A robotic mower's computer sits on a finned metal plate that closes a window in the floor of a watertight housing. This part seals the plate to the floor. Datum: the window's centre, x along its length.

- Window: 58 x 44 mm, corners 3 mm.
- Plate: flat, below the floor, from x = -36 to 37 and y = -35.5 to 35.5.
- Four round bosses, 7.6 mm across, at x = -26.5 and 29, y = ±31. They hold plate and floor exactly 2 mm apart.
- The seal may not touch the bosses or cover the window.
- Water jets from outside (IP56); the plate reaches about 85 °C.
- 20,000 a year.

The bosses already fix the gap at 2 mm, so the seal only has to fill it, whatever the screws' torque. Closed-cell foam 3 mm thick is squeezed by a third there. It follows a moulded floor that isn't quite flat, and takes up no water. It has to be silicone foam: against a plate at 85 °C, polyethylene or PVC foam would creep flat and stop sealing.

Between the window's edge at y = 22 and the bosses at y = 27.2 there is 5.2 mm. The band uses 4.5 mm of it: it starts 0.3 mm outside the window and ends 0.4 mm short of the bosses. Its outside is 67.6 x 53.6 mm. The width stays the same all round, with corners of 3.3 mm inside and 7.8 mm outside, so the squeeze is even.

A flat ring in soft sheet needs only a steel-rule die, which cuts both outlines in one stroke.

The model, in build123d:

```python
"""Spreader gasket, from the plate's face up. The window's centre lies at X = 400, Y = 0."""

from math import acos, cos, tan
from build123d import *

GASKET_T = 3
SPREADER_WINDOW = (371, 429, -22, 22)


def point(axis, u, v, h):
    return Vector({"z": (u, v, h), "y": (u, h, v), "x": (h, u, v)}[axis])


def rect(u0, u1, v0, v1, radius=0):
    return [(u0, v0, radius), (u1, v0, radius), (u1, v1, radius), (u0, v1, radius)]


def moved_corners(outline, inset):
    """For each corner, moved inward by inset: its tip, its radius, and the ways in, out and to its centre."""
    spots = [Vector(c[0], c[1]) for c in outline]
    turn = 1 if sum(a.cross(b).Z for a, b in zip(spots, spots[1:] + spots[:1])) > 0 else -1
    for k, corner in enumerate(outline):
        a, b = (spots[k] - spots[k - 1]).normalized(), (spots[(k + 1) % len(spots)] - spots[k]).normalized()
        inward = Vector(-a.Y - b.Y, a.X + b.X) * turn / (1 + a.dot(b))
        convex = 1 if a.cross(b).Z * turn > 0 else -1
        yield spots[k] + inward * inset, max(corner[2] - convex * inset, 0.4) if corner[2:] and corner[2] else 0, a, b, inward.normalized() * convex


def ring(outline, h, axis="z", inset=0):
    """The outline as a wire of lines and arcs at height h, moved inward by inset."""
    bends = []
    for tip, radius, a, b, to_centre in moved_corners(outline, inset):
        half = acos(a.dot(b)) / 2
        crest = tip + to_centre * radius * (1 / cos(half) - 1)
        bends.append([point(axis, p.X, p.Y, h) for p in ((tip - a * radius * tan(half), crest, tip + b * radius * tan(half)) if radius else (tip,))])
    edges = []
    for bend, after in zip(bends, bends[1:] + bends[:1]):
        edges += [Edge.make_three_point_arc(*bend)] if len(bend) > 1 else []
        edges.append(Edge.make_line(bend[-1], after[0]))
    return Wire(edges)


def prism(outline, start, end, draft=0, axis="z", inset=0):
    """The outline extruded from start to end, narrowing by the draft."""
    way = point(axis, 0, 0, end - start)
    solid = Solid.extrude(Face(ring(outline, start, axis, inset)), way)
    if not draft:
        return solid
    sides = [face for face in solid.faces() if abs(face.normal_at().dot(way.normalized())) < 0.5]
    return solid.draft(sides, Plane(point(axis, 0, 0, start), z_dir=way), draft)


def band(outline, outer, inner, start, end, draft=0):
    """A closed wall between two insets of the outline; it thins by the draft on both sides."""
    return prism(outline, start, end, draft, inset=outer).cut(prism(outline, start, end, -draft, inset=inner))


SPREADER_GASKET = (rect(*SPREADER_WINDOW, 3), -4.8, -0.3)
solid = band(*SPREADER_GASKET, 0, GASKET_T)

with BuildPart() as part:
    add(solid)

result = part.part
```
